Where the returning belt runs onto a conveyor's tail roller, a finger could be drawn in from inside the loop. Close that space over the roller's whole length of 510 mm, leaving no gap wider than 4 mm to the roller or to either run of the belt.

Everything counts from the roller's axis. The roller is 50 mm in diameter, and the belt's inner faces lie 25 mm above and below the axis. Two arms travel with the axle. Each offers an upright tab, 32 mm high, whose front face is 30.5 mm ahead of the axis. Each tab has two M4 weld studs, with collars 5.5 mm wide, 8 mm above and below the axis. They stand 245 mm either side of the machine's middle, and this spacing varies a little. The studs are 10 mm long. At the inner end of the take-up's travel a cross member comes within 42 mm of the axis.

Paper dust, dry. We build 150 machines a year.

A channel closes both corners of the loop with one piece: its web faces the head, and its flanges reach back toward the roller. It is laser-cut from 1.5 mm stainless 304 and folded twice.

The height is 50 − 2 × 4 = 42 mm, so 4 mm stay free to each run of the belt, too little for a fingertip. The flanges are 10.5 mm deep. Their inner corners then lie 21.5 mm ahead of the axis and 19.5 mm above or below it, which is 29 mm away and 4 mm from the roller. They also stiffen the 490 mm between the studs.

The guard is as long as the roller, 510 mm. Because it hangs on the travelling arms, the gap to the roller is the same at every belt setting.

Four slots, 8 × 6 mm, lie lengthwise. They clear the studs' collars and give them 2.5 mm of room for errors in the arms' spacing.

The model, in OpenSCAD:

```openscad
// Tail guard. Closes the loop of the belt in front of the tail roller, so that no finger reaches the nip at any setting of the take-up.
// It is drawn lying down: x runs along the roller, z points to the head, and the roller's axis lies at z = -32.

$fn = 96;

NEAR = -1;
FAR = 1;
SIDES = [NEAR, FAR];
STUD_HOLE = 6;
SHEET = 1.5;  // every inside bend radius is one thickness
ROLLER_D = 50;
ROLLER_L = 510;
NIP_GAP = 4;  // to the roller and to both runs of the belt
TAIL_GUARD_H = ROLLER_D - 2 * NIP_GAP;
TAIL_GUARD_FLANGE = 10.5;
GUARD_STUD_Y = 245;
GUARD_STUD_PITCH = 16;
GUARD_SLOT_L = 8;
eps = 0.01;

// A folded channel along x, with its outer face at z = 0 and its flanges hanging down.
module channel(length, height, width, t) {
    rotate([90, 0, 90])
        linear_extrude(length, center = true)
            translate([0, -width])
                difference() {
                    offset(r = 2 * t) square([height - 4 * t, 2 * width - 4 * t], center = true);
                    offset(r = t) square([height - 4 * t, 2 * width - 4 * t], center = true);
                    translate([-height / 2 - eps, -width - eps])
                        square([height + 2 * eps, width + eps]);
                }
}

// A slot along x, with its overall length.
module slot(length, width) {
    hull()
        for (side = SIDES)
            translate([side * (length - width) / 2, 0]) circle(d = width);
}

GUARD_HOLES = [for (side = SIDES, way = SIDES) [side * GUARD_STUD_Y, way * GUARD_STUD_PITCH / 2]];

difference() {
    channel(ROLLER_L, TAIL_GUARD_H, TAIL_GUARD_FLANGE, SHEET);
    for (hole = GUARD_HOLES)
        translate([hole[0], hole[1], -SHEET - eps])
            linear_extrude(SHEET + 2 * eps)
                slot(GUARD_SLOT_L, STUD_HOLE);
}
```
